A robot arm stands on two aluminium beams laid side by side. At each end of the beams, one of these parts carries them above the robot's deck.

Measure from the deck's upper face (z = 0), the beams' end face (y = 0, positive outward) and the line between the beams (x = 0).

- Beams: eight M8 screws into their ends, at x = ±20 and ±60, z = 122 and 162. The beams' top is at z = 182.
- Deck: M6 screws at x = ±19, ±55 and ±70, y = 33.5. The deck's edge is at y = 53.
- Four 6 mm ribs will be welded to the outer side at x = ±37 and ±87, and a 6 mm strip across the top, with its underside at z = 180.
- Load on each part: 1.0 kN down or 0.5 kN up, with 165 N m in the plane of the beams' end face.
- Humid greenhouse, painted surroundings.
- 20 a year.

The load comes down the beams' end face and must turn outward to the deck screws, so the part is an angle. I fold it from one 6 mm S235 plate, which also takes the welded ribs well. Two plates welded at the corner would put a seam where the bending is greatest.

Without any help from the ribs, 1.0 kN acts 30.5 mm from the middle of the upright leg to the deck screws. Over a section 180 by 6 mm that is 30,500/1,080 = 28 MPa. The 165 N m loads one side of the plate more than the other: at the edge it adds 6 × 165,000/180² = 30.6 N/mm to the even 1,000/180 = 5.6 N/mm. Each millimetre of width has a section modulus of 6²/6 = 6 mm³, so the edge bears 36.2 × 30.5/6 = 184 MPa. That is below the steel's 235 MPa, but only by a factor of 1.3. The ribs are there for strength as well as stiffness, and the plate isn't to be used without them.

The plate is 180 mm wide, so the outer ribs end flush with its sides. The upright leg stops at 180 mm, under the top strip, and the foot runs to the deck's edge. The inside bend radius is 8 mm. Holes of 9 and 6.6 mm are laser cut in the flat and give the screws room to settle as beams and deck are drawn together. Black paint keeps rust off.

CAD program (CadQuery, mm):

```python
"""Pedestal plate. The brief's datum, on the deck's upper face and the beams' end face, lies at y = 222, z = 454 here."""

import cadquery as cq

CLEAR = {2.5: 2.9, 3: 3.4, 4: 4.5, 5: 5.5, 6: 6.6, 8: 9, 10: 11}
PLATE_T, PLATE_BEND = 6, 8
DECK_W = 550
DECK_Z = 448
DECK_TOP = DECK_Z + PLATE_T
DECK_SCREW_X = (-70, -55, -19, 19, 55, 70)
DECK_SCREW_Y = 255.5
BEAM = 80
BEAM_L = 444
BEAM_PORTS = 40
BEAM_TOP = 636
PEDESTAL_W = 180
PEDESTAL_TOP = 634

y, z = BEAM_L / 2, DECK_TOP
bend = PLATE_T + PLATE_BEND

result = (
    cq.Workplane("YZ")
    .moveTo(y, PEDESTAL_TOP)
    .lineTo(y, z + bend)
    .tangentArcPoint((y + bend, z), relative=False)
    .lineTo(DECK_W / 2, z)
    .lineTo(DECK_W / 2, z + PLATE_T)
    .lineTo(y + bend, z + PLATE_T)
    .tangentArcPoint((y + PLATE_T, z + bend), relative=False)
    .lineTo(y + PLATE_T, PEDESTAL_TOP)
    .close()
    .extrude(PEDESTAL_W / 2, both=True)
    .copyWorkplane(cq.Workplane("XZ", origin=(0, y, BEAM_TOP - BEAM / 2)))
    .rarray(BEAM_PORTS, BEAM_PORTS, 4, 2)
    .hole(CLEAR[8], PLATE_T)
    .copyWorkplane(cq.Workplane("XY", origin=(0, DECK_SCREW_Y, DECK_TOP + PLATE_T)))
    .pushPoints([(x, 0) for x in DECK_SCREW_X])
    .hole(CLEAR[6], PLATE_T)
)
```
